This is the upper body of a robot's soldering iron. It joins the iron's barrel to the socket for the heater lead. Zero is the barrel's upper end face, and up is positive.

The stainless barrel ends in a 12 mm spigot 4 mm long; below that it has an M14 x 1 thread down to -14.5 mm. A clamp round the barrel ends at -16 mm. The heater's 6 mm stem comes up through the middle and ends at +29 mm. There it enters a bought socket with an M9 x 0.5 thread 8 mm long, an 8.2 mm foot below that, and a 10 mm flange. The underside of the flange must lie at +38 mm.

A flat plate runs alongside, 8.8 mm from the axis. The stem reaches about 85 °C. Loads are only the lead's drag and a hand pushing in the plug. Build rate: 200 a year.

The plate sets the outside: 17 mm diameter leaves 0.3 mm beside it. Clamp and socket set the length, from -14 to +38 mm.

Loads are small and the stem is warm, so I choose 6061 aluminium, which spreads the heat and is light on the moving iron. It is turned from bar in two chuckings and anodised.

The lower end is threaded M14 x 1 for 12 mm, with 1.5 mm of wall outside the thread. Above it the bore narrows to 10 mm, and the barrel's end face seats on that step. The handle can thus be screwed tight and always stops at the same height, which sets how far the stem enters the socket.

The 10 mm bore clears both the stem and the socket's foot. At the top an M9 x 0.5 thread takes the socket, in a neck of 12 mm. A shallow groove runs round the outside.

The part in build123d (millimetres):

```python
"""Iron handle. The barrel's upper end face, the brief's zero, lies at z = 99 here; up is +z."""

from build123d import *

BARREL_D = 14
HANDLE_S = (85, 137)


def outline(corners):
    """A face through corners (u, v) or (u, v, radius)."""
    if sum(a[0] * b[1] - b[0] * a[1] for a, b in zip(corners, corners[1:] + corners[:1])) < 0:
        corners = corners[::-1]
    face = Face(Wire.make_polygon([c[:2] for c in corners]))
    for radius in sorted({c[2] for c in corners if len(c) > 2}):
        spots = [Vector(c[:2]) for c in corners if c[2:] == (radius,)]
        face = face.fillet_2d(radius, [v for v in face.vertices() if any((Vector(v) - s).length < 1e-6 for s in spots)])
    return face


def turned(profile, mode=Mode.ADD):
    """Revolves (diameter, z) corners about z."""
    revolve(Plane.XZ * outline([(d / 2, z) for d, z in profile]), Axis.Z, mode=mode)


BARREL_TOP = 99
IRON_SOCKET_D = 9
HANDLE_SEAM = 108
HANDLE_BORE = 10

low, top = HANDLE_S
with BuildPart() as part:
    seam = [(17, HANDLE_SEAM), (16.4, HANDLE_SEAM), (16.4, HANDLE_SEAM + 0.5), (17, HANDLE_SEAM + 0.5)]
    turned([(BARREL_D, low), (16.4, low), (17, low + 0.3), *seam, (17, top - 7), (15, top - 6), (12, top - 6), (12, top - 0.5), (11, top), (IRON_SOCKET_D, top), (IRON_SOCKET_D, top - 10.5), (HANDLE_BORE, top - 10.8),
            (HANDLE_BORE, BARREL_TOP), (13, BARREL_TOP), (13, BARREL_TOP - 2), (BARREL_D, BARREL_TOP - 2)])

result = part.part
```
